A small vacuum gate valve bolts to its neighbour through this piece, which is joined for good to the flat back of the valve's stainless case. Sizes count from the port axis and that back.

- Neighbour: CF40 to ISO 3669, its sealing face 12.9 mm off the case's back. Outside 69.9 mm; gasket recess 48.3 mm; knife edge 41.9 mm across, 0.65 mm under the face, flank 20°.
- Six 1/4-28 screws on a 58.7 mm circle come from the neighbour's side; nobody can reach behind.
- Case: wall 2.3 mm, hole 38.1 mm, widened to 41 mm for the first 1 mm of depth.
- Wheels roll on the wall's inner face from 24.3 mm off the axis outward. That track must stay true.
- Keep the 38.1 mm passage free.
- Vacuum to 1e-11 mbar, bakes at 200 °C. Users check the gasket joint with helium.
- 600 a year.

The piece needs a sharp, durable edge and a tight joint to a thin wall. I turn it from 304L, which welds to the case and stands the bake. Recess and knife edge are cut in one chucking, so they run true to each other; the root behind the edge gets a 0.5 mm radius.

A spigot of 40.9 mm, 1 mm long, centres the flange in the case's counterbore. The vacuum seam then lies in the 38.1 mm bore, about 5 mm from the nearest wheel track, and no gap is left open to the vacuum.

The six holes are tapped, as nuts can't be reached. With a thread right through, a screw that reaches in more than 12.9 mm would press on the case's 2.3 mm wall and could dent the wheel track. So the holes are drilled through at 5.5 mm, but tapped only 10 mm deep, with a bottoming tap: a longer screw jams at the thread's end, short of the wall. A 7/8 in screw through a 12.7 mm flange reaches in 9.5 mm, and fits. The valve's instructions must still limit the reach to 10 mm, as a jammed screw leaves the gasket loose. A groove 3 mm wide crosses the face to let helium reach the gasket. It is 0.6 mm deep, just less than the knife edge lies, so it can't nick it.

CAD program (CadQuery, mm):

```python
"""Port flange. Its vacuum seam lies in its own bore, 5 mm from the wheels' tracks."""

from math import radians, tan
import cadquery as cq

EDGE = 0.4
BORE = 38.1
CF_D = 69.9
CF_T = 12.9
CF_CIRCLE = 58.7
CF_TAP = 6.35
CF_DRILL, CF_THREAD = 5.5, 10  # drilled through, but the thread stops a long screw short of the case's wall
RECESS_D, RECESS_DEPTH, KNIFE_D, KNIFE_DEPTH, KNIFE_ANGLE = 48.3, 1.2, 41.9, 0.65, 20
ROOT_R = 0.5  # a ball mill cuts the root behind the knife
PILOT_D, PILOT_L = 41, 1  # the case's counterbore; the spigot is SIDE_PLAY smaller across
LEAK_W, LEAK_DEPTH = 3, 0.6
PLAY = 0.04
SIDE_PLAY = 0.1

KNIFE = [(KNIFE_D - 0.4, CF_T - RECESS_DEPTH), (KNIFE_D, CF_T - KNIFE_DEPTH),
         (RECESS_D, CF_T - KNIFE_DEPTH - (RECESS_D - KNIFE_D) / 2 * tan(radians(KNIFE_ANGLE))), (RECESS_D, CF_T)]
PORT_SPIGOT = [(PILOT_D - SIDE_PLAY, -PILOT_L), (PILOT_D - SIDE_PLAY, 0)]

# (diameter, z) corners of the turned profile
corners = [(BORE, CF_T - RECESS_DEPTH), *KNIFE, (CF_D - 2 * EDGE, CF_T), (CF_D, CF_T - EDGE), (CF_D, EDGE),
           (CF_D - 2 * EDGE, 0), *PORT_SPIGOT[::-1], (BORE, -PILOT_L)]

root_z = KNIFE[2][1]

result = (
    cq.Workplane("XZ")
    .polyline([(d / 2, z) for d, z in corners])
    .close()
    .revolve(360, (0, 0, 0), (0, 1, 0))
    .edges(cq.selectors.BoxSelector((-1, -1, root_z - PLAY), (1, 1, root_z + PLAY)))
    .fillet(ROOT_R)
    .faces(">Z")
    .workplane(origin=(0, 0, CF_T))
    .polarArray(CF_CIRCLE / 2, 30, 360, 6)
    .cboreHole(CF_DRILL, CF_TAP, CF_THREAD)
    .faces(">Z")
    .workplane(origin=(0, 0, CF_T))
    .rect(2 * CF_D, LEAK_W)
    .cutBlind(-LEAK_DEPTH)  # helium grooves
)
```
